- What the right hand holds on a pair of opera glasses with a folding handle. It should look like dark horn, without animal material.
- x = 0 at the ferrule's open end, positive toward the tip; y = 0 on the handle's axis. The folded glasses lie on the -y side.
- Ferrule: Ø13 outside, bore Ø11.5, 6.5 mm deep.
- Tang: Ø5 with two glue grooves, reaching from inside the ferrule to x = 7.
- At least 60 mm to hold; the tip no further than x = 85.
- Nearest neighbours when folded: the focus wheel at y = -9.9 near x = 19.5, and a barrel at y = -17 near x = 48.
- Load at mid-length: 40 N sideways.
- Warm hands, dry rooms. 300 a year.

Black cellulose acetate polishes like horn and can be cut from a block. A mould would not pay for 300, so the horn is milled from two sides and polished; its round sections let a ball cutter reach all of it. The tenon and its square shoulder are milled from the end with a flat cutter, in the same setting as the hole is drilled: a ball cutter would leave a fillet there, which would hold the ferrule off the shoulder.

It shows about 73 mm beyond the ferrule. The root is Ø14.2, bevelled by 0.5 mm to meet the ferrule, and it thins to Ø4.2 near a rounded tip. The horn curves toward the folded glasses, 11.6 mm off the axis at x = 71. The curve begins gently, so about 3 mm stays free above the wheel.

A Ø11.3 tenon, 6.3 mm long, goes into the ferrule with 0.1 mm of glue all round. The Ø5.2 hole ends at x = 8.2, 1.2 mm past the tang, which leaves room for surplus glue. At the ferrule's mouth the tenon alone would see 40 N x 36.5 mm / 135 mm³ = 11 MPa, which acetate bears.

CAD program (CadQuery, mm):

```python
"""Grip. The horn runs along x from its shoulder and curves toward -y."""

from math import cos, pi, radians, sin, tan
import cadquery as cq

TANG_HOLE = 5.2
TANG_DRILLED = 14.5
TENON_D = 11.3
TENON_L = 6.3
GRIP_ROWS = [(0, 0, 14.2, 0), (16, 0, 13.5, 1), (34.5, 1.2, 12, 8), (52, 5.2, 9.2, 16), (71, 11.6, 4.2, 19)]  # along, drop, diameter, lean
GRIP_BEVEL, GRIP_TIP_TAPER = 0.5, 8


sections = []
for along, drop, d, lean in GRIP_ROWS:
    a = radians(lean)
    place = cq.Plane(origin=(along, -drop, 0), xDir=(sin(a), cos(a), 0), normal=(cos(a), -sin(a), 0))
    sections.append(cq.Workplane(place).circle(d / 2).val())

grip = cq.Workplane(obj=cq.Solid.makeLoft(sections)).faces("<X").edges().chamfer(GRIP_BEVEL)

along, drop, end_d, lean = GRIP_ROWS[-1]
end_r, taper, a = end_d / 2, radians(GRIP_TIP_TAPER), radians(lean)
tip_r = end_r / cos(taper)
half = (pi / 2 - taper) / 2
tip = (
    cq.Workplane(cq.Plane(origin=(along, -drop, 0), xDir=(cos(a), -sin(a), 0), normal=(0, 0, 1)))
    .moveTo(0, end_r)
    .threePointArc(
        (tip_r * cos(half) - end_r * tan(taper), tip_r * sin(half)),
        (end_r * (1 - sin(taper)) / cos(taper), 0),
    )
    .lineTo(0, 0)
    .close()
    .revolve(360, (0, 0, 0), (1, 0, 0))
)

tenon = cq.Workplane("YZ").circle(TENON_D / 2).extrude(-TENON_L)
bore = cq.Workplane("YZ", origin=(-TENON_L, 0, 0)).circle(TANG_HOLE / 2).extrude(TANG_DRILLED)

result = grip.union(tip).union(tenon).cut(bore)
```
